Each lamp of a diving vehicle ends a 30 mm bore aluminium tube, and this part carries its round LED board there, takes away the board's 2.9 W and keeps the tube dry at 50 m even where the window meets it. The board is 24 mm across and 1.6 mm thick with two M2 screws 17 mm apart, its wires leave aft through a rubber sleeve of 8 mm outside diameter, and ahead of it comes a flat-backed acrylic window, 32.6 mm across, which a threaded ring of 32.9 mm inside diameter presses aft. O-rings of 27 x 1.5 are in stock; 300 pieces a year.

Heat and two seals in one place suggest one aluminium piece, turned and anodised. The board lies on a 5 mm thick floor in a recess of 24.4 mm, and its heat flows through the 2 mm flange, which the window ring clamps onto the tube's end.

For the tube's seal there is a groove in the 29.9 mm spigot; its floor lies 1.2 mm from the tube's bore, which squeezes the 1.5 mm cord by 20 per cent. For the window's seal, a rim of 27 mm stands 1.2 mm ahead of the flange with the other O-ring round it. The window stops on that rim, so the squeeze does not depend on how hard the ring is tightened. At 0.5 MPa the window pushes with up to 417 N on 105 mm² of rim, 4 MPa, which acrylic bears.

Between groove and recess 1.6 mm of wall remains. An 8 mm hole in the floor takes the rubber sleeve.

The model, in FreeCAD:

```python
"""Heat plug."""

import FreeCAD as App
import Part
from FreeCAD import Vector

SLIP = 0.1  # play of a spigot in its bore
BREAK = 0.3  # broken edge
LEAD_IN = 0.6  # chamfer that leads the spigot into its bore
SMALL_CORD, LARGE_CORD = 1.5, 2
GROOVE_DEPTH = {SMALL_CORD: 1.2, LARGE_CORD: 1.6}
GROOVE_W = {SMALL_CORD: 2, LARGE_CORD: 2.7}
FACE_DEPTH = {SMALL_CORD: 1.2, LARGE_CORD: 1.65}
TUBE_BORE = 30
FLANGE_D = 32.6  # as wide as the window
PLUG_FLANGE_T, PLUG_SPIGOT_D, PLUG_L = 2, 27, 8.5
PLUG_RECESS_D, PLUG_FLOOR, PLUG_WIRE_D = 24.4, 3.5, 8
LAMP_SCREW_R = 8.5
WINDOW_AT = PLUG_FLANGE_T + FACE_DEPTH[SMALL_CORD]
CUP_GROOVES = (1.6, 5.1)


def half_section(*corners):
    """The face of a turned piece from its corners (diameter, z), each with its chamfer if it has one."""
    points = [Vector(d / 2, 0, z) for d, z, *_ in corners]
    outline = []
    for i, (d, z, *edge) in enumerate(corners):
        corner = points[i]
        if edge:
            for neighbour in (points[i - 1], points[(i + 1) % len(points)]):
                along = (neighbour - corner).normalize()
                outline.append(corner + along * edge[0])
        else:
            outline.append(corner)
    return Part.Face(Part.makePolygon(outline + outline[:1]))


def ring_section(inner_d, outer_d, z0, z1):
    return half_section((inner_d, z0), (outer_d, z0), (outer_d, z1), (inner_d, z1))


def seal_groove(bore, cord, below):
    """A radial O-ring groove that starts so far below z = 0."""
    return ring_section(bore - 2 * GROOVE_DEPTH[cord], bore, -below, -below - GROOVE_W[cord])


def turned(section):
    return section.revolve(Vector(0, 0, 0), Vector(0, 0, 1), 360)


plug = turned(half_section(
    (PLUG_WIRE_D, -PLUG_L), (TUBE_BORE - SLIP, -PLUG_L, LEAD_IN), (TUBE_BORE - SLIP, 0), (FLANGE_D, 0), (FLANGE_D, PLUG_FLANGE_T, BREAK),
    (PLUG_SPIGOT_D, PLUG_FLANGE_T), (PLUG_SPIGOT_D, WINDOW_AT), (PLUG_RECESS_D, WINDOW_AT), (PLUG_RECESS_D, -PLUG_FLOOR), (PLUG_WIRE_D, -PLUG_FLOOR)))
plug = plug.cut(turned(seal_groove(TUBE_BORE, SMALL_CORD, CUP_GROOVES[0])))
for x in (LAMP_SCREW_R, -LAMP_SCREW_R):
    plug = plug.cut(Part.makeCylinder(2 / 2, PLUG_L + 1, Vector(x, 0, -PLUG_L - 1)))

result = plug
Part.show(result)
```
